Two taper roller bearings hold the screw of a press cylinder. This part keeps their outer rings in the block and carries the shaft seal. Zero is the exposed face of the rear outer ring; positive runs away from the block.

- The ring is 80 mm across, in an 80 mm bore whose end face lies at 3.75 mm. Tolerances can let the ring lie 0.6 mm deeper.
- The block has eight M6 threads, 17 mm deep, on a 91 mm circle.
- Rollers, cage and inner ring, up to 75 mm across, stand out to 7.75 mm, where the inner ring ends.
- From there a ground 45 mm sleeve runs to 19.75 mm, for a 45 x 60 x 7 seal.
- A plate bored 105 mm surrounds the space. A pulley rim, 90 to 111 mm across, turns from 17.75 mm on.

Pressing pushes the ring outward with 34.3 kN, and the ring must not lift. Build rate: 400 a year.

The clamp must exceed 34.3 kN. Eight M6 screws at 8 N m give 8 x 8 / (0.2 x 6 mm) = 53 kN.

A nose 79.94 mm across presses on the ring. It is bored 76 mm to clear the cage, so the load lands on a narrow rim: 53 kN on about 358 mm², or 149 MPa. C45 bears that.

The nose is long enough to hold the flange 0.8 mm off the block, so even the deepest ring is clamped. The price is that the screws can bend the flange, and their torque must be kept.

The flange is 104 mm across and 10.5 thick. Its screw heads sink 6 mm and lie flush, clear of the pulley. A 72 mm hub adds 3.5 mm and stays inside the pulley's rim. It gives the seal full depth behind a 2 mm lip.

The part is turned in two chuckings and then drilled.

CAD program (build123d, mm):

```python
"""Bearing retainer."""

import math
from build123d import *

EDGE = 0.5
LEAD_IN = 1  # chamfer where one piece enters another
SLIP = 0.06  # play of a pilot, taken off the shaft
CLEAR = {3: 3.4, 4: 4.5, 5: 5.5, 6: 6.6, 8: 9, 10: 11}  # clearance holes
CBORE = {4: 8, 5: 10, 6: 11, 10: 18}  # counterbores for cap screws
BEARING_D = 80
BEARING_T = 22.75
CUP_W = 15
PILOT_L = 6
BEARING_AT = -10  # back of the rear cone, from the block's outer shoulder, which lies PILOT_L below its end face; here minus runs away from the block
CUP_RING_L = 4
CAGE_ROOM_D, CONE_GAP = 76, 1  # round cage and cone, inside the shoulders that clamp the cups
LIP_D, LIP_L = 56, 2  # shoulder that the shaft seal is pressed up to
SEAL_D = 60
RETAINER_D, RETAINER_T, RETAINER_GAP = 104, 10.5, 0.8  # the gap lets it clamp even the narrowest cups
RETAINER_HUB_D, RETAINER_HUB_L = 72, 3.5  # round the shaft seal
RETAINER_PCD = 91
RETAINER_SCREWS = 8
RETAINER_M = 6
RETAINER_CBORE_L = 6
X_BEARINGS = BEARING_AT + BEARING_T + CUP_RING_L / 2
CUPS_AT = X_BEARINGS - CUP_RING_L / 2 - CUP_W
CAGE_ROOM_L = BEARING_T - CUP_W + CONE_GAP
RETAINER_NOSE_L = PILOT_L + CUPS_AT + RETAINER_GAP


def polar(r, angle):
    return r * math.cos(math.radians(angle)), r * math.sin(math.radians(angle))


RETAINER_HOLES = [polar(RETAINER_PCD / 2, 360 * (k + 0.5) / RETAINER_SCREWS) for k in range(RETAINER_SCREWS)]
LOW = (Align.CENTER, Align.CENTER, Align.MIN)


def boss(d, z0, z1):
    with Locations((0, 0, z0)):
        Cylinder(d / 2, z1 - z0, align=LOW)


def bore(d, z0, z1):
    with Locations((0, 0, z0)):
        Cylinder(d / 2, z1 - z0, align=LOW, mode=Mode.SUBTRACT)


def rims(part, *circles):
    """The round edges about the z axis with these (diameter, z)."""
    return [e for e in part.edges().filter_by(GeomType.CIRCLE) if any(abs(e.radius - d / 2) < 1e-4 and (e.arc_center - Vector(0, 0, z)).length < 1e-4 for d, z in circles)]


def over(points, z):
    return [Location((x, y, z)) for x, y in points]


face = RETAINER_NOSE_L + RETAINER_T
end = face + RETAINER_HUB_L
with BuildPart() as retainer:
    boss(BEARING_D - SLIP, 0, RETAINER_NOSE_L)
    boss(RETAINER_D, RETAINER_NOSE_L, face)
    boss(RETAINER_HUB_D, face, end)
    bore(LIP_D, 0, end)
    bore(CAGE_ROOM_D, 0, CAGE_ROOM_L)
    bore(SEAL_D, CAGE_ROOM_L + LIP_L, end)
    chamfer(rims(retainer, (SEAL_D, end)), LEAD_IN)
    chamfer(rims(retainer, (BEARING_D - SLIP, 0), (RETAINER_D, RETAINER_NOSE_L), (RETAINER_HUB_D, end)), EDGE)
    with Locations(*over(RETAINER_HOLES, face)):
        CounterBoreHole(CLEAR[RETAINER_M] / 2, CBORE[RETAINER_M] / 2, RETAINER_CBORE_L, RETAINER_T)

result = retainer.part
```
